- Joins a gear motor to a mixer's removable rotor. The rotor lifts out without tools; this part stays on the motor.
- Datum: the end of the motor's shaft.
- Motor shaft: 6 mm, with a flat 5.5 across over the last 12 mm. The tower's wall stands 14 mm behind the datum.
- Rotor's stub: 7.9 across; its tip rests 1 mm in front of the datum. A pin 2.5 across and 16 long crosses it 3.5 mm from the tip.
- Removal: the rotor moves 9 mm away and must then be free by at least 2 mm.
- A spring presses the rotor this way with 10 N, and the motor shaft has to take that thrust.
- Torque 0.35 N m, and 1.2 N m should the motor's current limit fail; 12 N across the axis.
- Nothing may stick out to catch gloves; splashes.
- 3,000 a year.

Two blind bores meet at a 1 mm floor. The 6 mm bore bottoms on the motor's shaft, which places the part without measuring and takes the spring's thrust. The stub's 8 mm bore is 6.5 deep, so a 9 mm move frees it by 2.5.

The pin drops into a cross slot 2.6 wide and 5 deep. That leaves 0.1 mm of lash, and a 0.8 lead-in helps to find it. The mouth is 18 mm across, so the 16 mm pin turns inside it.

Behind the mouth the hub is 16 across. An M4 x 5 set screw on the shaft's flat ends 0.5 below its surface, and nothing catches a glove. The overall length of 19 leaves 2.5 to the tower.

Free-cutting steel suits turning, boring and tapping at a low cost; black zinc guards it against splashes.

The model, in FreeCAD:

```python
"""Coupling. Its blind bore bottoms on the motor's shaft, which so places the rotor and takes the spring's thrust. z = 0 is the mouth, 7.5 in front of the shaft's end; +z points to the motor."""

import FreeCAD as App
import Part
from FreeCAD import Vector

MOTOR_X = 161
WALL = 3
CHAMFER = 0.5
COUPLING_X, COUPLING_L, COUPLING_D, HUB_D, MOUTH_L = 139.5, 19, 18, 16, 10.5
SOCKET_D, SOCKET_L, DRIVE_SLOT, DRIVE_SLOT_L, SLOT_LEAD = 8, 6.5, 2.6, 5, 0.8
SET_SCREW = 4
SET_SCREW_Z = 14.7
SHAFT_D = 6
SHAFT_L = 21
PLATE_T = 4
SHAFT_END = MOTOR_X + WALL + PLATE_T - SHAFT_L - COUPLING_X  # from the coupling's mouth

coupling = Part.makeCylinder(COUPLING_D / 2, MOUTH_L)
coupling = coupling.fuse(Part.makeCylinder(HUB_D / 2, COUPLING_L)).removeSplitter()
coupling = coupling.cut(Part.makeCylinder(SOCKET_D / 2, SOCKET_L))
rims = [
    e
    for e in coupling.Edges
    if isinstance(e.Curve, Part.Circle)
    and (abs(e.CenterOfMass.z) < 1e-4 or abs(e.CenterOfMass.z - COUPLING_L) < 1e-4)
]
coupling = coupling.makeChamfer(CHAMFER, rims)
coupling = coupling.cut(Part.makeCylinder(SHAFT_D / 2, COUPLING_L, Vector(0, 0, SHAFT_END)))

# the pin's slot, with a lead-in
half = DRIVE_SLOT / 2
profile = [
    (-half - SLOT_LEAD, 0),
    (-half, SLOT_LEAD),
    (-half, DRIVE_SLOT_L),
    (half, DRIVE_SLOT_L),
    (half, SLOT_LEAD),
    (half + SLOT_LEAD, 0),
]
points = [Vector(x, -COUPLING_D, z) for x, z in profile]
slot = Part.Face(Part.makePolygon(points + points[:1])).extrude(Vector(0, 2 * COUPLING_D, 0))
coupling = coupling.cut(slot)

set_screw = Part.makeCylinder(SET_SCREW / 2, HUB_D, Vector(0, 0, SET_SCREW_Z), Vector(0, 1, 0))
coupling = coupling.cut(set_screw)

result = coupling
Part.show(result)
```
